On each wheel shaft of a rail cart, something must fill the space between wheel and outer bearing, pass on the clamping force of the shaft's nut, and give a rubber seal a surface to run on.

From the wheel hub's face:
- The bearing's inner ring starts at 32 mm; its face is 84 mm in outside diameter.
- An 85 x 110 x 12 shaft seal lies from 14 to 26 mm.
- The seal's housing begins at 10 mm, with a 100 mm opening.

The shaft is 70.02 mm there. The hub's bore is 85 mm with a 1 mm chamfer, and the shaft's step ends 2 mm inside it. Side thrust is 7 kN. The seal is greased, with dust outside. Make 200 a year.

A plain 85 mm sleeve would suit the seal, but it would slip into the chamfered mouth of the hub's bore, which is 87 mm wide. So the wheel end carries a shoulder, 94 mm in diameter and 8 mm long. It bears on a ring about 3 mm wide, where 7 kN makes only 8 MPa, and it stops 2 mm short of the seal's housing.

The rest is 85 mm for the seal. A 1.5 mm chamfer at the bearing end leads the lip on. The length is 32 mm, so the nut clamps bearing, sleeve and wheel as one stack. The bore, 70.1 mm, slides over the journal.

All surfaces are round and share one axis, so the sleeve is turned from C45 bar and parted off, then blackened against rust.

That alone does not suit the seal. C45 bar has about 200 HB, which is under 20 HRC, so dust caught under the lip would wear a groove in it, and the spiral marks of turning could carry grease out. So the 85 mm surface is turned 0.3 mm over size and, before blackening, induction-hardened to 55 HRC and plunge-ground to Ra 0.2 to 0.8 µm. The heat can take up the bore's 0.08 mm of play on the shaft, so the bore and the end faces are finished after hardening, and the sleeve is ground on a mandrel in its bore. The seal starts 6 mm beyond the shoulder, so the grinding wheel can stay clear of the corner, which needs no relief groove.

The model, in CadQuery:

```python
"""Spacer sleeve."""

import math
import cadquery as cq

HUB_W = 88
BEARING_D = 70
BEARING_AT = 76
SEAL_D = 85  # induction-hardened to 55 HRC, then plunge-ground to Ra 0.2 to 0.8
SHOULDER_D = 94
SHOULDER_W = 8


def chamfered(points):
    """A turned section (radius, z); a third number chamfers that corner."""
    out = []
    for k, p in enumerate(points):
        if len(p) == 2:
            out.append(p)
            continue
        for q in (points[k - 1], points[(k + 1) % len(points)]):
            share = p[2] / math.dist(p[:2], q[:2])
            out.append((p[0] + (q[0] - p[0]) * share, p[1] + (q[1] - p[1]) * share))
    return out


SLEEVE_L = BEARING_AT - HUB_W / 2
SLEEVE = [((BEARING_D + 0.1) / 2, 0, 1), (SHOULDER_D / 2, 0, 0.5), (SHOULDER_D / 2, SHOULDER_W, 1), (SEAL_D / 2, SHOULDER_W),
          (SEAL_D / 2, SLEEVE_L, 1.5), ((BEARING_D + 0.1) / 2, SLEEVE_L, 0.5)]

sleeve = (
    cq.Workplane("XZ")
    .polyline(chamfered(SLEEVE))
    .close()
    .revolve(360, (0, 0, 0), (0, 1, 0))
)

result = sleeve
```
